Eight upright UV lamps stand in quartz sleeves, and each sleeve's head needs a soft holder in a metal plate. Design it; 2,400 a year.

Datum: plate top, on the lamp's axis, mm. The plate is 6 thick. Its seat is a 32 bore with a recess 40 across and 3 deep, and opens outward in a slot 29 wide, through which the sleeve leaves sideways. A 2 mm cover disc lies on the plate; its edge is 16.5 from the axis, on the inner side, and stays in place during a lamp change.

The sleeve is 28 across. Its top lies at z -1.5 and may rise by 2. The lamp is 19 across and ends at z 5; a 19 socket sits on it up to z 18. The lamp must be free to expand, and the socket must not work loose. The holder must come out by hand. It sees heat and 254 nm light.

Silicone stands both heat and ultraviolet, and is soft enough for quartz. The ring is pressed in a mould.

Its 32 mm body cannot pass the 29 mm slot, so the sleeve stays in until the ring is pulled. The body reaches 9 mm down, 3 mm below the plate. A 40 x 3 mm flange fills the recess, and the cover disc laps it by 3.5 mm. One side of the flange is cut flat, 16.3 mm from the axis. Half a turn brings this flat to the disc, and the ring comes free. Two tabs, 10 mm wide and reaching 14 mm above the plate, are there to turn and pull it.

The glass is touched only by a narrow lip with 0.2 mm of squeeze; the rest of the bore is clear. A roof at z 0.5 ends the sleeve's rise. The neck clears the lamp by 0.2 mm all round, and a second lip at z 9 grips the socket.

CAD program (build123d, mm):

```python
"""Cushion ring. Holds the sleeve's head in the plate, whose top is z = 0. The lamp slides freely in its neck, which grips the socket.
Half a turn by its tabs brings the flat of its flange to the cover disc, and it pulls out."""

from build123d import *

LAMP_D = 19
SLEEVE_D = 28
PLATE_T = 6
RING_D, RING_FLANGE, RING_SKIRT, RING_ROOF, RING_NECK, RING_TAB = 32, (40, 3), 9, 0.5, (24, 10), (10, 2.5, 14)
LIP_GRIP, LIP_RELIEF = 0.2, 0.2  # squeeze of the narrow lips, and clearance of the rest of the bore, on the radius


def rounded(corners):
    """A face through corners (u, v) or (u, v, radius)."""
    face = Face(Wire.make_polygon([c[:2] for c in corners]))
    for u, v, *radius in corners:
        if radius and radius[0]:
            face = face.fillet_2d(radius[0], [face.vertices().sort_by_distance((u, v, 0))[0]])
    return face if face.normal_at().Z > 0 else -face


def discs(d, places=((0, 0),), plane=Plane.XY):
    """A sketch of circles, for holes and bosses."""
    with BuildSketch(plane) as sketch:
        with Locations(*places):
            Circle(d / 2)
    return sketch.sketch


def panes(size, r, places=((0, 0),), plane=Plane.XY):
    """A sketch of rectangles with round corners, for windows, pockets and cases."""
    with BuildSketch(plane) as sketch:
        with Locations(*places):
            RectangleRounded(*size[:2], r) if r else Rectangle(*size[:2])
    return sketch.sketch


def level(z):
    """Sketch plane with x and y at a height; it faces up."""
    return Plane.XY.offset(z)


def half_section(*corners):
    """The section (r, z) of a round piece, to revolve about z."""
    return Plane.XZ * rounded(corners)


CUT = Mode.SUBTRACT


def lip(d, z):
    """A narrow lip at z in a bore that is otherwise clear of the diameter d, from below upward."""
    free, tight = d / 2 + LIP_RELIEF, d / 2 - LIP_GRIP
    return [(free, z - 1), (tight, z - 0.3), (tight, z + 0.3), (free, z + 1)]


(flange_d, flange_t), (neck_d, neck_h), r = RING_FLANGE, RING_NECK, RING_D / 2
sleeve, lamp, shoulder = SLEEVE_D / 2 + LIP_RELIEF, LAMP_D / 2 + LIP_RELIEF, RING_ROOF + 2.5
outside = [(r - 0.8, -RING_SKIRT), (r, 1.5 - RING_SKIRT), (r, -flange_t), (flange_d / 2, -flange_t), (flange_d / 2, 0), (r, 0), (r, shoulder), (neck_d / 2, shoulder), (neck_d / 2, neck_h)]
inside = [(sleeve + 0.5, -RING_SKIRT), (sleeve, 1 - RING_SKIRT), *lip(SLEEVE_D, -(PLATE_T + flange_t) / 2), (sleeve, RING_ROOF), (lamp + 1, RING_ROOF), (lamp, RING_ROOF + 1), *lip(LAMP_D, neck_h - 1)]
tabs = (discs(RING_D) - discs(RING_D - 2 * RING_TAB[1])) & panes((RING_TAB[0], flange_d), 0)
with BuildPart() as ring:
    revolve(half_section(*outside, *reversed(inside)))
    extrude(level(shoulder) * tabs, RING_TAB[2] - shoulder, dir=(0, 0, 1))
    extrude(panes((r, flange_d), 0, [(1.5 * r + 0.3, 0)]), -flange_t, mode=CUT)

result = ring.part
```
